Between an aircraft's body and its right wing hinge lie two bare 18 mm spars and an aluminium fork, and they need a fairing. From the hinge's centre, the body's skin is about 93 mm inboard at that height; its surface comes as a CAD file. The fork is 70 mm fore and aft and 24 mm high, and its back face is 66 mm inboard. The spars lie 22.5 mm ahead and aft. Upright 4 mm pins lock them 52 mm inboard and must stay reachable. On top of the fork, a 14 mm square latch knob slides with its centre between 33 and 40 mm inboard. Three 5 mm motor leads and one 2 mm lead pass side by side at the hinge's height, 47 to 67 mm aft. The wing needs the space from 28 mm inboard outward. Spars and fork carry all wing loads, so only air presses on the fairing. 12 a year.

With no structural load, the job is to cover the fork closely and keep pins, knob and leads free. Sintered PA12 follows the curved skin and needs no tool.

The section is streamlined, 147 mm long and 30 mm thick at the outer end, 31 mm inboard of the hinge, and it swells toward the body. Its inner edge is cut to the skin with 0.1 mm for glue. The fork's pocket is 72 × 26 mm, which clears the fork by 1 mm all round. The 0.1 mm of a glue line would be too small here: a sintered part can be 0.3 mm off, so a 70.2 mm pocket may come out at 69.9 mm and jam on the 70 mm fork, and as the spars flex under the wing, the fork would press on the fairing. Over the pocket, 30 against 26 mm leaves at most 2 mm of cover above and below at the outer end; a 28 mm section would leave only 1 mm.

Inboard of the fork the piece is hollow with a wall of about 1.6 mm, open toward the body, so powder falls out and the spars pass freely. A slot 16 mm wide in the top gives the knob 1 mm on each side over its whole stroke. Holes of 5 mm above and below each locking pin let it be driven in and out. The leads have a slot of 20 × 6 mm.

The part in build123d (millimetres):

```python
"""Right stub: the fairing between the aircraft's body, here called the pod, and the right wing hinge.

X points outboard, Y aft, Z up. The origin is the aircraft's; the hinge's centre lies at (248, 82.5, 649)."""

import math
from functools import cache
from build123d import *

X = Vector(1, 0, 0)
Z = Vector(0, 0, 1)
SIDES = (-1, 1)
BOND = 0.1  # glue line


def sin(degrees):
    return math.sin(math.radians(degrees))


def cos(degrees):
    return math.cos(math.radians(degrees))


NOSE_Y, WIDEST_Y, SWEEP_Y, TAIL_Y = -620, 50, (175, 620), 850
NOSE_Z, POD_TOP, POD_BOTTOM, POD_HALF = 345, 752, 259, 226
PEAR_NOSE, PEAR_MIDDLE, PEAR_Y = (-0.5, 0.1, 0), (-0.32, 0.3, -0.3), 260  # how the section widens toward the belly
BOOM_DROOP, TAIL_R = 8, 42  # the tail boom's slope in degrees, and the radius of the body's end round it
BOOM = Plane((0, 125, 576), x_dir=-X, z_dir=(0, cos(BOOM_DROOP), -sin(BOOM_DROOP)))  # at its front end
TAIL_Z = BOOM.origin.Z - (TAIL_Y - BOOM.origin.Y) * sin(BOOM_DROOP) / cos(BOOM_DROOP)
HINGE_X = 248
HINGE_Y = 82.5
HINGE_Z = 649
SPAR_Y = 22.5
SPAR_PIN_U = -52
FORK_W = 70
FORK_T = 24
FORK_BACK = -66
FORK_PLAY = 1  # all round the fork: for the sintered part's error and the spars' flex
LATCH_KNOB = -33
LATCH_STROKE = 7
LEAD_Y = 57
LEAD_WAY = (20, 6)
STUB_ROWS = [(95, 12, 78, 112, 35), (135, 5, 68, 100, 24), (175, 0.5, 62, 92, 17), (217, 0, 59, 88, 15)]  # x, rise, front, rear, half thickness


def block(x0, x1, y0, y1, z0, z1, mode=Mode.ADD, on=Plane.XY):
    add(room(x0, x1, y0, y1, z0, z1, on), mode=mode)


def room(x0=-1500, x1=1500, y0=-1500, y1=1500, z0=-1500, z1=1500, on=Plane.XY):
    (x0, x1), (y0, y1), (z0, z1) = sorted((x0, x1)), sorted((y0, y1)), sorted((z0, z1))
    return Solid.make_box(x1 - x0, y1 - y0, z1 - z0, Plane(on.from_local_coords((x0, y0, z0)), x_dir=on.x_dir, z_dir=on.z_dir))


def peg(start, way, d, length):
    return Solid.make_cylinder(d / 2, length, Plane(Vector(start), z_dir=Vector(way)))


def polygon(points, radius=0, on=Plane.XY):
    with BuildSketch(on) as sketch:
        Polygon(*(points if sum(a[0] * b[1] - b[0] * a[1] for a, b in zip(points, [*points[1:], points[0]])) > 0 else points[::-1]), align=None)
        if radius:
            fillet(sketch.vertices(), radius)
    return sketch.sketch


def teardrop(front, rear, half, full=(2, 2.2), at=(0, 0, 0), on=Plane.XY):
    """A streamlined outline, thickest at "at": round toward -Y, drawn out toward +Y. The higher "full", the longer it stays thick."""
    points = []
    for k in range(28):
        c, s = cos(k * 360 / 28), sin(k * 360 / 28)
        across = math.copysign(half * max(1 - abs(c) ** full[c < 0], 0) ** (0.5 if c > 0 else 0.7), s)
        points.append(on.from_local_coords(Vector(at) + (across, -c * (front if c > 0 else rear), 0)))
    return Wire([Edge.make_spline(points, periodic=True, parameters=list(range(29)))])


def rectangle(width, length, at=(0, 0)):
    return [(at[0] + i * width / 2, at[1] + j * length / 2) for i, j in ((-1, -1), (1, -1), (1, 1), (-1, 1))]


def ease(v):
    return (1 - math.cos(2.6 * max(v, 0))) / (1 - math.cos(2.6))


def blend(y, start, end):
    """Runs smoothly from 0 at the start to 1 at the end."""
    v = min(max((y - start) / (end - start), 0), 1)
    return v * v * (3 - 2 * v)


def pod_point(s, turn):
    """s runs from 0 at the nose over 1 at the widest section to 2 at the tail; turn from -90 at the belly to 90 on top."""
    y = NOSE_Y + (WIDEST_Y - NOSE_Y) * (1 - cos(90 * s)) if s < 1 else WIDEST_Y + (TAIL_Y - WIDEST_Y) * (s - 1)
    fore, aft = max(WIDEST_Y - y, 0) / (WIDEST_Y - NOSE_Y), max(y - WIDEST_Y, 0) / (TAIL_Y - WIDEST_Y)
    half = POD_HALF * math.sqrt(1 - fore ** 1.9) - (POD_HALF - TAIL_R) * ease(aft ** 1.3)
    top = NOSE_Z + (POD_TOP - NOSE_Z) * math.sqrt(1 - fore ** 1.65) - (POD_TOP - TAIL_Z - TAIL_R) * ease(aft ** 1.8)
    low = NOSE_Z - (NOSE_Z - POD_BOTTOM) * math.sqrt(1 - fore ** 2.2) + (TAIL_Z - TAIL_R - POD_BOTTOM) * blend(y, *SWEEP_Y)
    pear = sum((m + (n - m) * blend(y, PEAR_Y, NOSE_Y)) * sin(turn) ** (k + 1) for k, (n, m) in enumerate(zip(PEAR_NOSE, PEAR_MIDDLE)))
    return Vector(half * cos(turn) * (1 + pear * (1 - ease(aft) ** 2)), y, (top + low) / 2 + (top - low) / 2 * sin(turn))


@cache
def pod(inset=0):
    """The whole pod as one solid, its surface moved inward by inset."""
    stations, sections = [0.02, 0.05, 0.09, 0.14, *(0.2 + 0.8 * k / 11 for k in range(12)), *(1 + k / 12 for k in range(1, 13))], []
    for s in stations:
        points = []
        for turn in (-90 + 180 * k / 16 for k in range(17)):
            out = (pod_point(s + 1e-4, turn) - pod_point(s - 1e-4, turn)).cross(pod_point(s, turn + 0.01) - pod_point(s, turn - 0.01)).normalized()
            points.append(pod_point(s, turn) - out * inset)
        if s in (stations[0], stations[-1]):
            end = points[8].Y if s < 1 else TAIL_Y + inset / 4
            points = [Vector(p.X, end, p.Z) for p in points]
        points[0].X = points[-1].X = 0
        ways = [X * (8 * points[1].X - points[2].X) / 6, X * (points[-3].X - 8 * points[-2].X) / 6]
        right = Edge.make_spline(points, ways, parameters=list(range(17)), scale=False)
        sections.append(Wire([right, right.mirror(Plane.YZ)]))
    return Solid.make_loft(sections)


def lead_way(on, length):
    """Cuts the slot for a motor's leads, from this plane along its Z."""
    extrude(polygon(rectangle(LEAD_WAY[1], LEAD_WAY[0], (0, LEAD_Y)), 2.5, on), length, mode=Mode.SUBTRACT)


@cache
def make_right_stub():
    span = Plane((0, HINGE_Y, HINGE_Z), x_dir=-Z, z_dir=X)
    body = lambda rows, wall: Solid.make_loft([teardrop(front - 2 * wall, rear - 5 * wall, half - wall, (5, 3), (-rise, 0, x), span) for x, rise, front, rear, half in rows])
    tip = STUB_ROWS[-1][0]
    with BuildPart() as stub:
        add(body(STUB_ROWS, 0))
        add(body(STUB_ROWS, 1.6) & room(x1=HINGE_X + FORK_BACK - 3), mode=Mode.SUBTRACT)
        add(pod(-BOND), mode=Mode.SUBTRACT)
        block(HINGE_X + FORK_BACK - 5, tip + 1, HINGE_Y - FORK_W / 2 - FORK_PLAY, HINGE_Y + FORK_W / 2 + FORK_PLAY, HINGE_Z - FORK_T / 2 - FORK_PLAY, HINGE_Z + FORK_T / 2 + FORK_PLAY, Mode.SUBTRACT)
        block(HINGE_X + LATCH_KNOB - LATCH_STROKE - 8, tip + 1, HINGE_Y - 8, HINGE_Y + 8, HINGE_Z, HINGE_Z + 30, Mode.SUBTRACT)  # the latch slider runs here
        add([peg((HINGE_X + SPAR_PIN_U, HINGE_Y + s * SPAR_Y, HINGE_Z - 30), Z, 5, 60) for s in SIDES], mode=Mode.SUBTRACT)
        lead_way(span.offset(HINGE_X + FORK_BACK - 10), 60)
    return stub.part


result = make_right_stub()
```
